Design the lower half of a clamp that holds a 20 mm aluminium leg tube up against a block under a drone's body. The block has a half bore for the tube, a 48 x 26 mm face (26 mm along the tube) that ends 0.5 mm above the tube's axis, and two M5 threads 17 mm either side of that axis. In flight the leg pulls down with about 200 N, acting up to 200 mm along the tube from the clamp. Battery packs are slid through underneath, so nothing may hang lower than 20 mm below the axis. It works outdoors among farm chemicals; 1,200 are needed a year.

The leg's leverage matters more than its pull: 200 N at 200 mm is 40 N m. The tube levers on the block's far edge, only 13 mm from the line of the screws, so that becomes some 3.1 kN, or 3.3 kN with the pull itself. Two M5 screws, good for about 6 kN each, hold it.

I mill the cap from 6061-T6 to the block's 48 x 26 mm outline, then tumble and anodise it. It starts 0.5 mm below the axis, which leaves a 1 mm gap to the block, so the screws squeeze the tube and not the two faces.

It ends 15 mm below the axis, with 5 mm of metal under the tube. The screw heads sit in 9.5 mm counterbores, on seats 9.5 mm below the axis. A 5 mm head then ends at 14.5 mm, and no pack can catch on it.

The model, in CadQuery:

```python
"""Leg cap."""

import cadquery as cq

CLEAR = {3: 3.4, 4: 4.5, 5: 5.5, 6: 6.6}  # clearance holes
CLAMP_GAP = 1
LEG_D = 20
SADDLE_W = 26
SADDLE_L = 48
LEG_CAP_H = 15
LEG_CAP_SCREW = 17
LEG_CAP_BORE, LEG_CAP_SEAT = 9.5, -9.5  # the heads are sunk, for the packs to pass under

LEG_CAP_SCREWS = [(s * LEG_CAP_SCREW, 0) for s in (-1, 1)]

leg = cq.Workplane("XZ").circle(LEG_D / 2).extrude(SADDLE_W, both=True)

cap = (
    cq.Workplane("XY")
    .workplane(offset=-LEG_CAP_H)
    .rect(SADDLE_L, SADDLE_W)
    .extrude(LEG_CAP_H - CLAMP_GAP / 2)
    .edges("|Z")
    .fillet(2)
    .cut(leg)
    .faces("<Z")
    .workplane(origin=(0, 0, -LEG_CAP_H))
    .pushPoints(LEG_CAP_SCREWS)
    .cboreHole(CLEAR[5], LEG_CAP_BORE, LEG_CAP_H + LEG_CAP_SEAT)
)

result = cap
```
